Through a 34 mm slot, this part ties a linear axis's carriage plate to its guide block and ball nut, carrying 1,550 N of thrust and 31 Nm of roll; 3,000 a year. From the centre of the plate's joint face (x along travel, y across, z up), the block's top is at z −29.5, 34 mm wide and 72.6 mm long, with M4 threads at (±13, ±13) and a grease inlet at (−30, 0); the nut's axis is at z −16, its body 24 mm across and 26 mm long behind a flange seated at x +43, held by four M3 screws on a 30 mm circle, 35° from level. The plate brings M4 screws at (±21, ±13), 3 mm dowels at (−6, −12) and (5, 12), and grease at (0, 12.5) for the block and (12, 0) for the nut's inlet at x 21; strip ramps peg into 3 mm holes at (±33.6, ±13), and 7 mm buffers strike at x ±43, z −32.9. Under the slot, from z −6.5 down, the axis's profile is 39 mm wide inside, and the guide rail's top is at z −37.3.

The slot allows 33 mm of width, with 0.5 mm free on each side, and the buffers set the length at 86 mm. The outline is constant along the travel, so I extrude it in 6061-T6, then mill and bore it.

The nut's seat is 26.5 mm deep. It ends 1.25 mm before the holes of the nearest block screws. Beyond it a 19 mm bore clears the screw. That bore sits 2 mm above the screw's axis, because a centred one would break into the grease bore beneath it.

The block bears on a milled seat and against a shoulder 3 mm high on one side, which sets its line. At both ends a toe 14 mm wide reaches 7 mm below the seat to meet the buffers.

Two plugged cross-drilled bores take grease to the block's inlet, and a shallow channel in the top leads it to the nut.

The part in build123d (millimetres):

```python
"""Yoke."""

import math
from build123d import *

DEAD_LENGTH = 128
AXIS_Z = 49.5
PITCH = {3: 0.5, 4: 0.7, 5: 0.8, 6: 1.0, 10: 1.0}
CLEAR = {3: 3.4, 4: 4.5}
DOWEL_DEEP = 4.5
DOWEL_PRESS_D = 2.98  # press fit for the 3 mm dowels
LEAD_IN = 0.3
HEIGHT = 65
RAIL_Z = 12
FENCE_H = 3
BLOCK_FENCE_T = 1.6
FENCE_STOCK = 0.3
GUIDE_H = 24
BLOCK_W = 34
BLOCK_PITCH = 26
BLOCK_SCREWS = [(i * BLOCK_PITCH / 2, j * BLOCK_PITCH / 2) for i in (-1, 1) for j in (-1, 1)]
BLOCK_TOP = RAIL_Z + GUIDE_H
INLET_X = -30
INLET_D = 2
BUFFER_L = 4
POST_L = 17
NUT_D = 24
NUT_L = 26
NUT_PCD, NUT_ANGLE, NUT_THREAD = 30, 35, 8
NUT_SCREWS = [(i * NUT_PCD / 2 * math.cos(math.radians(NUT_ANGLE)), j * NUT_PCD / 2 * math.sin(math.radians(NUT_ANGLE))) for i in (-1, 1) for j in (-1, 1)]
JOINT_Z = HEIGHT + 0.5
FLOOR_L = 52
GREASE_XS = (0, 12)
GREASE_D = 3
GUIDE_GREASE_Y = 12.5
NUT_GREASE_X, GREASE_CHANNEL_W, GREASE_CHANNEL_DEEP = 21, 3, 1.5
GALLERY_H, GALLERY_THREAD, GALLERY_RECESS_D, GALLERY_RECESS_DEEP = 3, 5.5, 26, 5  # two plugged bores lead under the screw to the block's inlet
GALLERY_Z = BLOCK_TOP + GALLERY_H - JOINT_Z
BODY_SCREWS = [(i * 21, j * 13) for i in (-1, 1) for j in (-1, 1)]
BODY_DOWELS = [(-6, -12), (5, 12)]  # offset, so that the body fits one way only
BODY_THREAD = 8.4
YOKE_L = DEAD_LENGTH - 2 * (POST_L + BUFFER_L)
YOKE_W, YOKE_H, YOKE_BORE, YOKE_BORE_UP = 33, JOINT_Z - BLOCK_TOP, 19, 2
YOKE_LEAD_IN, YOKE_LEAD_IN_DEEP = 1.5, 5  # into the profile's slot
TOE_L, TOE_W, TOE_H, YOKE_SEAT_DEEP, FENCE_TRACK_W = 5.5, 14, 7, 0.3, 8
NUT_SEAT_DEEP, HEAD_SLOT_W, HEAD_SLOT_DEEP = NUT_L + 0.5, 8, 4.3
PEG_D = 3
DEFLECTOR_PEGS, DEFLECTOR_PEG_L = [(7.6, side * 13) for side in (-1, 1)], 3
HIGH = (Align.CENTER, Align.CENTER, Align.MAX)


def rounded_polygon(corners):
    """A sketch through the corners (x, y, radius), each rounded to its own radius."""
    with BuildSketch() as sketch:
        with BuildLine():
            Polyline([c[:2] for c in corners], close=True)
        make_face()
        for radius in sorted({c[2] for c in corners} - {0}):
            spots = [Vector(c[:2]) for c in corners if c[2] == radius]
            fillet([v for v in sketch.vertices() if any((Vector(v) - s).length < 1e-6 for s in spots)], radius)
    return sketch.sketch


def both_sides(half):
    """The corners of a symmetric outline, from those of its right half."""
    return half + [(-x, y, r) for x, y, r in reversed(half)]


def tap_drill_depth(size, thread):
    return thread + 1.6 * PITCH[size]


def tapped_holes(size, thread):
    """Blind tapped holes at the current locations, with chip room under the thread."""
    Cylinder(size / 2, thread, align=HIGH, mode=Mode.SUBTRACT)
    Cylinder((size - PITCH[size]) / 2, tap_drill_depth(size, thread), align=HIGH, mode=Mode.SUBTRACT)


def seats(diameter, depth, mouth=None):
    """Blind holes with a lead-in chamfer at the current locations."""
    mouth = mouth or diameter + 2 * LEAD_IN
    Cylinder(diameter / 2, depth, align=HIGH, mode=Mode.SUBTRACT)
    Cone(diameter / 2, mouth / 2, (mouth - diameter) / 2, align=HIGH, mode=Mode.SUBTRACT)


def yoke_outline():
    under = -YOKE_H - YOKE_SEAT_DEEP
    side, inner, outer, tip = YOKE_W / 2, BLOCK_W / 2 - FENCE_STOCK, BLOCK_W / 2 + BLOCK_FENCE_T, -YOKE_H - FENCE_H
    keel = both_sides([(-TOE_W / 2, under, 1), (-TOE_W / 2, -YOKE_H - TOE_H, 1)])
    fence = [(inner, under, 0), (inner, tip, 0.3), (outer, tip, 0.5), (outer, 2 - YOKE_H, 1), (side, 2 - YOKE_H + outer - side, 1)]
    return [(-side, 0, 0), (-side, under, 0.3), *keel, *fence, (side, 0, 0)]


def deflector_pegs():
    return [(end * (FLOOR_L / 2 + x), y) for end in (-1, 1) for x, y in DEFLECTOR_PEGS]


def galleries():
    """Mouth and length of the yoke's cross bore and of its long bore."""
    start = GALLERY_RECESS_DEEP - YOKE_L / 2
    return [(Plane((GREASE_XS[0], -YOKE_W / 2, GALLERY_Z), z_dir=(0, -1, 0)), YOKE_W / 2 + GUIDE_GREASE_Y + 0.5),
            (Plane((start, 0, GALLERY_Z), z_dir=(-1, 0, 0)), GREASE_XS[0] - start)]


section = Plane.YZ * rounded_polygon(yoke_outline())
axis = AXIS_Z - JOINT_Z
with BuildPart() as yoke:
    extrude(section, amount=YOKE_L / 2, both=True)
    with Locations((0, 0, -YOKE_H)):  # seat on the guide block, between the toes that meet the buffers
        Box(YOKE_L - 2 * TOE_L, BLOCK_W, TOE_H, align=HIGH, mode=Mode.SUBTRACT)
    with Locations((0, BLOCK_W / 2, -YOKE_H)):  # the shoulder, milled from end to end
        Box(YOKE_L, FENCE_TRACK_W, TOE_H, align=(Align.CENTER, Align.MAX, Align.MAX), mode=Mode.SUBTRACT)
    with Locations(Plane((YOKE_L / 2, 0, axis + YOKE_BORE_UP), z_dir=(1, 0, 0))):
        Hole(YOKE_BORE / 2, YOKE_L)
    with Locations(Plane((YOKE_L / 2, 0, axis), z_dir=(1, 0, 0))):
        seats(NUT_D, NUT_SEAT_DEEP)
    with Locations(Plane((-YOKE_L / 2, 0, axis), z_dir=(-1, 0, 0))):
        Hole(GALLERY_RECESS_D / 2, GALLERY_RECESS_DEEP)
    with BuildSketch():  # this end enters the profile first
        with Locations(*[(-YOKE_L / 2, side * YOKE_W / 2) for side in (-1, 1)]):
            RegularPolygon(YOKE_LEAD_IN, 4)
    extrude(amount=-YOKE_LEAD_IN_DEEP, mode=Mode.SUBTRACT)
    with Locations(*[Plane((YOKE_L / 2, y, axis + z), z_dir=(1, 0, 0)) for y, z in NUT_SCREWS]):
        tapped_holes(3, NUT_THREAD)
    with Locations(*BLOCK_SCREWS):
        Hole(CLEAR[4] / 2, YOKE_H)
    with BuildSketch():
        with GridLocations(BLOCK_PITCH, BLOCK_PITCH + HEAD_SLOT_W, 2, 2):
            SlotCenterToCenter(HEAD_SLOT_W, HEAD_SLOT_W, rotation=90)
    extrude(amount=-HEAD_SLOT_DEEP, mode=Mode.SUBTRACT)
    with Locations(*BODY_SCREWS):
        tapped_holes(4, BODY_THREAD)
    with Locations(*BODY_DOWELS):
        seats(DOWEL_PRESS_D, DOWEL_DEEP)
    with Locations(*deflector_pegs()):
        seats(PEG_D, DEFLECTOR_PEG_L + 0.5)
    with Locations((GREASE_XS[0], GUIDE_GREASE_Y)):  # grease to the guide: down, across, along, and out over the block's inlet
        Hole(GREASE_D / 2, -GALLERY_Z)
    for mouth, length in galleries():
        with Locations(mouth):
            Hole((4 - PITCH[4]) / 2, length)
            Hole(4 / 2, GALLERY_THREAD)
    with Locations((INLET_X, 0, GALLERY_Z)):
        Cylinder(INLET_D / 2, GALLERY_H, align=HIGH, mode=Mode.SUBTRACT)
    with BuildSketch():  # grease channel to the nut
        SlotCenterPoint(((GREASE_XS[1] + NUT_GREASE_X) / 2, 0), (NUT_GREASE_X, 0), GREASE_CHANNEL_W)
    extrude(amount=-GREASE_CHANNEL_DEEP, mode=Mode.SUBTRACT)
    with Locations((NUT_GREASE_X, 0)):
        Hole(INLET_D / 2, -axis)

result = yoke.part
```
